In the inlet of a vacuum pump, an oil-driven piston opens a valve above it. This part lies between them: it guides the valve's stem and parts the oil from the vacuum. Heights are from a step in the pump body's bore.

- Body: bore of 38 mm above the step, 34 mm below it.
- Stem: 9.92 mm, hard-anodised, sliding 6 mm. Its O-ring, of 2 mm cord, moves between -2 and 6.7 mm, and enters from above at assembly.
- Piston: rises to -8.5 mm.
- Valve head: comes down to 21 mm.
- Cage, above: its end, a ring of 25 to 29 mm diameter, stands at 2.1 mm and holds this part down. Gas flows inside the cage.
- Pressure: oil at up to 3.4 bar absolute below, vacuum above, at up to 90 °C.
- 4,000 pieces a year.

The guide is a stepped bush with two seals to serve: one on the stem, one in the body. It is turned from 6061-T6, which keeps bore and outside on one axis. The stem's hard surface can run in it bare.

A flange of 37.7 mm, 2 mm thick, rests on the step and leaves 0.1 mm below the cage, so the cage doesn't jam it. Below it a spigot of 33.97 mm fills the 34 mm bore. Its groove is 3.3 mm wide and 30 mm at the root, and squeezes a 2.5 mm O-ring by a fifth. The spigot ends at -7 mm, 1.5 mm above the piston.

Oil lifts the guide with 0.34 N/mm² x 829 mm² = 282 N. The cage stands over the solid spigot, so this passes straight up as pressure.

A boss of 15 mm extends the bore to 11 mm. That gives 16.5 mm of straight guidance, keeps the stem's ring inside it, and leaves 5 mm round the boss for gas. The bore widens to 11.6 mm at the top, where the ring enters.

The part in build123d (millimetres):

```python
"""Valve guide. It parts the oil over the piston from the vacuum."""

from build123d import *

GROOVE_W = 3.3
LEAD = 1.5
VALVE_BORE = 38
PISTON_D = 34
NECK_D = 10
GUIDE_T = 2
GUIDE_SPIGOT = 7
GUIDE_BOSS = 11
GUIDE_GROOVE = -5.3


def outline(corners):
    with BuildSketch(mode=Mode.PRIVATE) as sketch:
        Polygon(*[c[:2] for c in corners], align=None)
        for x, y, r in corners:
            if r:
                fillet(sketch.vertices().sort_by_distance((x, y, 0))[0], r)
    return sketch.face()


def turned(profile, at=Location(), mode=Mode.ADD):
    """A profile of (diameter, z), revolved."""
    with BuildPart(mode=Mode.PRIVATE) as body:
        revolve(Plane.XZ * outline([(d / 2, z, 0) for d, z in profile]), Axis.Z)
    add(at * body.part, mode=mode)


def groove(d, root, z, width=GROOVE_W):
    return [(d, z), (root, z), (root, z + width), (d, z + width)]


GUIDE_D = PISTON_D - 0.03
GUIDE = [(15, GUIDE_BOSS), (15, GUIDE_T), (VALVE_BORE - 0.3, GUIDE_T), (VALVE_BORE - 0.3, 0), (GUIDE_D, 0),
         *groove(GUIDE_D, 30, GUIDE_GROOVE)[::-1], (GUIDE_D, -GUIDE_SPIGOT)]
GUIDE_BORE = [(NECK_D + 1.6, GUIDE_BOSS), (NECK_D, GUIDE_BOSS - LEAD), (NECK_D, -GUIDE_SPIGOT)]

with BuildPart() as p:
    turned(GUIDE + GUIDE_BORE[::-1])

result = p.part
```
